Front half of a camera ball's housing. All sizes in mm from the ball's centre.

- Outside: a yoke of inner radius 58.7; side rings at 40.5, recessed to 42.8 round a 36.4 boss on the pitch axis. The ball turns between them.
- Inside: cameras reach radius 53.3; the day lens, 42 across, ends 46.1 ahead.
- Day window frame: 4 up, front face 50 ahead; flange 45.95 × 1, body 43.55, 3.5 long overall.
- Thermal window frame: 34.5 down, front face 30.5 ahead; 28.45 across, 3.2 long. The lens behind it is 23.4 across.
- Rear half: ends 0.1 behind the centre plane, and silicone fills this gap, so the screws always clamp the ears; its rebate, of radius 56.7, ends 1.7 behind the plane.
- Four frame ears lie behind that plane, to be clamped by M2 screws from behind at 35.8 sideways and 39.8 up and down. The screws reach 2.7 ahead of it.
- 100 N knock, sun, rain. 300 a year.

At 300 a year a casting tool does not pay, so the dome is turned from 6061-T6 and the rest milled. White paint over anodising keeps the sun's heat down.

The sphere's radius is 57.5 mm, 1.2 inside the yoke. The wall is 1.6 mm, 1.2 mm at the side flats, and 2.5 mm at the flat face, which holds the day window's frame in a stepped bore. The thermal frame sits deep in a 28.5 mm bore with its own 1.55 mm wall, and rests on a shelf with a 26 mm throat.

Side flats at 40 clear the rings by 0.5. A collar on each reaches out to 42.3 round the boss, so water runs round it rather than in. A lip 0.7 mm thick and 1.5 long enters the rear half's rebate.

Solid corners carry the four M2 threads. Scallops from the front leave them 3 mm deep and open at the end, so they can be tapped right through.

The model, in CadQuery:

```python
"""Front shell. Its joint lies on z = 0, round the ball's centre; +Z points ahead and +Y up."""

import math

import cadquery as cq

BALL_R, BALL_FLAT, BALL_FACE = 57.5, 40, 50
PITCH_FACE = 25.3
PLAY = 0.05
CARRIER_D = 36.4
CARRIER_TOP = 17.5
RING_WEB = PITCH_FACE + CARRIER_TOP
FRONT_IN = 55.9
FACE_IN = 47.5
INNER_BLEND = 4
SIDE_IN, COLLAR_BORE, COLLAR_D, COLLAR_END = 38.8, CARRIER_D + 1.2, 40, RING_WEB - 0.5
LAP_R = 56.65
LAP_H = 1.5
LAP_X = 28
LUG_X = 32
LUG_Z = 35.9
LUG_R = 2.5
SCALLOP_X, SCALLOP_Z, SCALLOP_Y, SCALLOP_R = 33.3, 37.2, 3, 3.1
SHELL_SCREW = (35.8, 39.8)
ZOOM_Z = 4
BEZEL_D = 46
BEZEL_BODY = 43.6
BEZEL_LIP = 1
THERMAL_Z, HOOD_D, HOOD_WALL, HOOD_END, THERMAL_FRONT = -34.5, 28.5, 1.55, 26.5, 30.5
THERMAL_RING_L = 3.2
HOOD_THROAT = 26


def level(z):
    """A workplane at a height, facing ahead."""
    return cq.Workplane("XY", origin=(0, 0, z))


def corner_blocks(x, y, radius, z=0, both=False):
    """Four blocks that reach out from the corners (x, y)."""
    return (
        level(z)
        .rarray(2 * x + 30, 2 * y + 30, 2, 2)
        .rect(30, 30)
        .extrude(BALL_R, both=both)
        .edges("|Z")
        .fillet(radius)
    )


def blend_creases(room):
    """Rounds the room's sharp edges as the ball mill leaves them."""
    faces = room.faces().vals()
    sharp = []
    for edge in room.edges().vals():
        middle = edge.positionAt(0.5)
        normals = [f.normalAt(middle) for f in faces if any(edge.isSame(e) for e in f.Edges())]
        if len(normals) == 2 and normals[0].getAngle(normals[1]) > 0.045 and middle.z > 0.1 - LAP_H:
            sharp.append(edge)
    return room.newObject(sharp).fillet(INNER_BLEND)


def side_collar():
    """Each side wall has a collar that reaches into its ring: water that enters the gap runs round it and out below"""
    return (
        cq.Workplane("YZ", origin=(SIDE_IN, 0, 0))
        .moveTo(-COLLAR_D / 2, 0)
        .threePointArc((0, COLLAR_D / 2), (COLLAR_D / 2, 0))
        .close()
        .extrude(COLLAR_END - SIDE_IN)
    )


def collar_bore():
    return (
        cq.Workplane("YZ", origin=(SIDE_IN - 1, 0, 0))
        .circle(COLLAR_BORE / 2)
        .extrude(COLLAR_END - SIDE_IN + 1)
    )


def front_room_body():
    blend = 6
    blend_z = FACE_IN - blend
    blend_x = math.sqrt((FRONT_IN - blend) ** 2 - blend_z**2)
    reach = FRONT_IN / (FRONT_IN - blend)
    return (
        cq.Workplane("XZ")
        .moveTo(0, -LAP_H)
        .lineTo(math.sqrt(FRONT_IN**2 - LAP_H**2), -LAP_H)
        .threePointArc(
            (FRONT_IN * math.sqrt(0.5), FRONT_IN * math.sqrt(0.5)),
            (blend_x * reach, blend_z * reach),
        )
        .tangentArcPoint((blend_x, FACE_IN), relative=False)
        .lineTo(0, FACE_IN)
        .close()
        .revolve(360, (0, 0), (0, 1))
    )


def front_room():
    hood = (
        level(HOOD_END)
        .center(0, THERMAL_Z)
        .circle(HOOD_D / 2 + HOOD_WALL)
        .extrude(BALL_R)
        .faces("<Z")
        .edges()
        .fillet(1)
    )
    room = (
        front_room_body()
        .intersect(cq.Workplane("XY").box(2 * SIDE_IN, 3 * BALL_R, 3 * BALL_R))
        .cut(hood)
        .cut(corner_blocks(LUG_X, LUG_Z, LUG_R, both=True))
    )
    return blend_creases(room)


# the lap's lip
lip = (
    cq.Workplane("XY")
    .circle(LAP_R)
    .circle(FRONT_IN + PLAY)
    .extrude(-LAP_H)
    .intersect(cq.Workplane("XY").box(2 * LAP_X, 3 * BALL_R, 4 * LAP_H))
)

shell = (
    cq.Workplane("XY")
    .sphere(BALL_R)
    .intersect(
        cq.Workplane("XY").box(2 * BALL_FLAT, 3 * BALL_R, BALL_FACE, centered=(True, True, False))
    )
    .cut(front_room())
    .union(side_collar())
    .union(side_collar().mirror("YZ"))
    .cut(collar_bore())
    .cut(collar_bore().mirror("YZ"))
    .union(lip)
    .cut(corner_blocks(SCALLOP_X, SCALLOP_Z, SCALLOP_R, z=SCALLOP_Y))
)

shell = (
    shell.copyWorkplane(level(SCALLOP_Y))
    .rect(2 * SHELL_SCREW[0], 2 * SHELL_SCREW[1], forConstruction=True)
    .vertices()
    .hole(2, SCALLOP_Y)
)
shell = (
    shell.copyWorkplane(level(BALL_FACE))
    .pushPoints([(0, ZOOM_Z)])
    .cboreHole(BEZEL_BODY, BEZEL_D, BEZEL_LIP, 8)
)
shell = (
    shell.copyWorkplane(level(BALL_R))
    .pushPoints([(0, THERMAL_Z)])
    .cboreHole(HOOD_THROAT, HOOD_D, BALL_R - THERMAL_FRONT + THERMAL_RING_L, BALL_R - HOOD_END + 4)
)

result = shell
```
